Each side brush of a robot vacuum turns on an upright axis at about 150 rpm. This part takes the belt's drive above the base and carries the brush below it. Heights are from the top of the base's bearing boss.

- Boss: ABS, 23.7 mm long; bore 6.05 mm at the foot, widening upward by 0.6° a side.
- Belt: 1.2 mm round rubber cord at +2.1, from a pulley with an 8 mm groove at 326 rpm. It slips at 8 mN m.
- Brush hub: hexagonal hole, 4.3 mm across flats, from -24.6 to -31.6 and narrowing downward by 0.6° a side. Below it is a 6 mm hole, so a ledge faces down. The hub's middle ends at -33.5.
- A fixed post, 7.4 mm across, ends at +3.2 above the part and takes the push when a brush is fitted.
- The user changes brushes by hand, without tools.
- Hair and dust; 400,000 a year.

The speed sets the groove. With the cord's thickness counted, 326 x 9.2 / 20.2 = 148 rpm, so its root is 19 mm across. I mould the part in acetal, which slides on ABS and bends without cracking.

The stem is 5.8 mm at its foot and widens with the same 0.6° as the boss, so the play stays near 0.23 mm over the whole length. It is cored from above to keep its wall near 1.5 mm. Four spokes carry the rim, and the ring in the middle of the web stops 0.3 mm under the post.

Below the stem a 4 mm hexagon turns the brush. Its end is split by a gap of about 2 mm into two prongs with 0.5 mm barbs. To pass the hub each prong bends in by about 0.4 mm. Over 6.6 mm of length and 0.9 mm of thickness that strains it 1.5 x 0.9 x 0.4 / 6.6² = 1.2 %, which acetal takes at every brush change.

CAD program (build123d, mm):

```python
"""Brush pulley. Here z = 0 is the floor under the robot; the top of the base's bearing boss is at z = 37.2."""

from math import radians, tan
from build123d import *

DRAFT = 1.0
BORE_DRAFT = 0.6
HUB_Z = 2.2
RECESS_Z = 13.5
STEM_D, HEX_AF, HEX_L, PRONG_GAP, PRONG_BARB = 5.8, 4, 7, 2, 0.5
BELT_Z = 39.3
LARGE_GROOVE = 19
STEM_TOP = BELT_Z - 2
WEB_Z = BELT_Z + 0.8
HEX_Z = RECESS_Z - 0.9
CUT = Mode.SUBTRACT


def profile(*points, plane=Plane.XZ):
    """A closed outline through (radius, height) points."""
    with BuildSketch(plane) as sketch:
        with BuildLine():
            Polyline(*points, close=True)
        make_face()
    return sketch.sketch


def turned(*points, arc=360):
    with BuildPart() as body:
        revolve(profile(*points), axis=Axis.Z, revolution_arc=arc)
    return body.part


def oblong(w, l, corner=0, at=(0, 0)):
    with BuildSketch() as sketch:
        with Locations(at):
            RectangleRounded(w, l, corner) if corner else Rectangle(w, l)
    return sketch.sketch


def tapered(sketch, root_z, tip_z, angle=DRAFT, tip_r=0):
    """A drafted prism that has the sketch's size at root_z and narrows toward tip_z, where its edges may be rounded."""
    pull = Plane((0, 0, root_z), z_dir=(0, 0, tip_z - root_z))
    with BuildPart() as body:
        extrude(Pos(0, 0, root_z) * sketch, amount=abs(tip_z - root_z), dir=pull.z_dir)
        draft([face for face in body.faces() if abs(face.normal_at().Z) < 0.5], pull, angle)
        if tip_r:
            fillet(level(body, tip_z).edges(), tip_r)
    return body.part


def level(body, z):
    """The largest flat face at height z."""
    return body.faces().filter_by(Plane.XY).filter_by_position(Axis.Z, z - 0.01, z + 0.01).sort_by(SortBy.AREA)[-1]


def hexagon(across_flats):
    with BuildSketch() as sketch:
        RegularPolygon(across_flats / 2, 6, major_radius=False)
    return sketch.sketch


def groove(root_d, flange_d):
    """Half section of a belt groove, from below."""
    r, flange = root_d / 2, flange_d / 2
    return [(flange, BELT_Z - 1.2), (r, BELT_Z - 0.45), (r, BELT_Z + 0.45), (flange, BELT_Z + 1.2)]


def prong_slot():
    return tapered(oblong(2 * LARGE_GROOVE + 20, PRONG_GAP + 0.2), HUB_Z, HEX_Z - 0.6, BORE_DRAFT)


r, top, tip_z = LARGE_GROOVE / 2, BELT_Z + 2, HUB_Z + 1.5
stem_r = STEM_D / 2 + (STEM_TOP - HEX_Z) * tan(radians(BORE_DRAFT))
with BuildPart() as pulley:
    add(turned((0, HEX_Z), (STEM_D / 2, HEX_Z), (stem_r, STEM_TOP), (r + 1.3, STEM_TOP), *groove(LARGE_GROOVE, LARGE_GROOVE + 2.6), (r + 1.3, top), (r - 1.1, top), (r - 1.3, WEB_Z),
               (1.7, WEB_Z), (1.3, HEX_Z + 1.8), (0, HEX_Z + 1.8)))
    with BuildSketch(Plane.XY.offset(STEM_TOP)):  # windows between four spokes
        Circle(r - 1.5)
        Circle(4.2, mode=CUT)
        with PolarLocations(0, 2, 0, 180):
            Rectangle(2 * r, 1.6, mode=CUT)
    extrude(amount=top - STEM_TOP, mode=CUT)

    # a hexagon drives the brush; its end is split into two barbed prongs
    add(tapered(hexagon(HEX_AF), HEX_Z, tip_z + 0.6, BORE_DRAFT))
    flat, barb_z = HEX_AF / 2 - 0.1, HEX_Z - HEX_L
    half = [(flat, barb_z + 0.05), (flat + 0.1 + PRONG_BARB, barb_z - 0.25), (flat + 0.1 + PRONG_BARB, barb_z - 0.55), (flat - 0.1, tip_z)]
    extrude(profile(*half, *[(-y, z) for y, z in half[::-1]], plane=Plane.YZ), amount=1, both=True)
    add(prong_slot(), mode=CUT)

result = pulley.part
```
